- Pivot of a grill lid that turns 96° and floats up and down; mains wires pass through it.
- Datum: the flat inner face of the lid arm.
- Arm: cast aluminium, reamed hole 6.4 mm, wall 5 mm deep, hollow behind.
- Guide: 1.5 mm steel sheet with a 7.3 mm slot. Its near face is nominally 1.5 mm from the arm, and the lid may shift 0.5 mm either way.
- Room: a fixed edge lies 6.9 mm from the arm, before that shift.
- Through it: a 4.8 mm sleeve with two wires, which twists as the lid turns.
- Load: 210 N across the pin, at the guide.
- Hot, greasy, sometimes wet.
- 600,000 a year.

Two things set the diameters: a 4.8 mm sleeve must pass, and the slot is 7.3 mm wide. That gives a 5 mm bore inside a 7 mm nose.

At 600,000 a year I cold-head the pin in brass C260 instead of turning it, then knurl the shank and nickel-plate it. The shank is 6.44 mm for the 6.4 mm hole and is pressed in up to a collar, 9 mm across and 1 mm thick. The collar stops the pressing and then runs against the guide.

The nose ends 5.4 mm from the arm. With the lid pushed over by 0.5 mm, it still clears the fixed edge by 1 mm.

The weakest section is the shank under the collar. With the guide's middle at most 2.75 mm from the arm, 210 × 2.75/16 = 36 MPa, low for brass. Both mouths of the bore are chamfered, so the sleeve has no sharp edge to twist on.

The part in FreeCAD (millimetres):

```python
"""Hinge pin."""

import FreeCAD as App
import Part
from FreeCAD import Vector

PIN_D, PIN_BORE, PIN_L, COLLAR_D, COLLAR_T, SHANK_D, SHANK_L = 7, 5, 5.4, 9, 1, 6.4, 5
PIN_SECTION = [(PIN_BORE / 2, 0.4 - PIN_L), (PIN_BORE / 2 + 0.4, -PIN_L), (PIN_D / 2, -PIN_L), (PIN_D / 2, -COLLAR_T), (COLLAR_D / 2, -COLLAR_T), (COLLAR_D / 2, 0),
               (SHANK_D / 2 + 0.02, 0), (SHANK_D / 2 + 0.02, SHANK_L - 0.4), (SHANK_D / 2 - 0.2, SHANK_L), (PIN_BORE / 2 + 0.2, SHANK_L), (PIN_BORE / 2, SHANK_L - 0.4)]


def make_hinge_pin():
    """A hollow stub; its knurled shank is pressed into an arm up to the collar at z = 0"""
    points = [Vector(r, 0, z) for r, z in PIN_SECTION]
    section = Part.Face(Part.makePolygon(points + points[:1]))
    return section.revolve(Vector(0, 0, 0), Vector(0, 0, 1), 360)


result = make_hinge_pin()
Part.show(result)
```
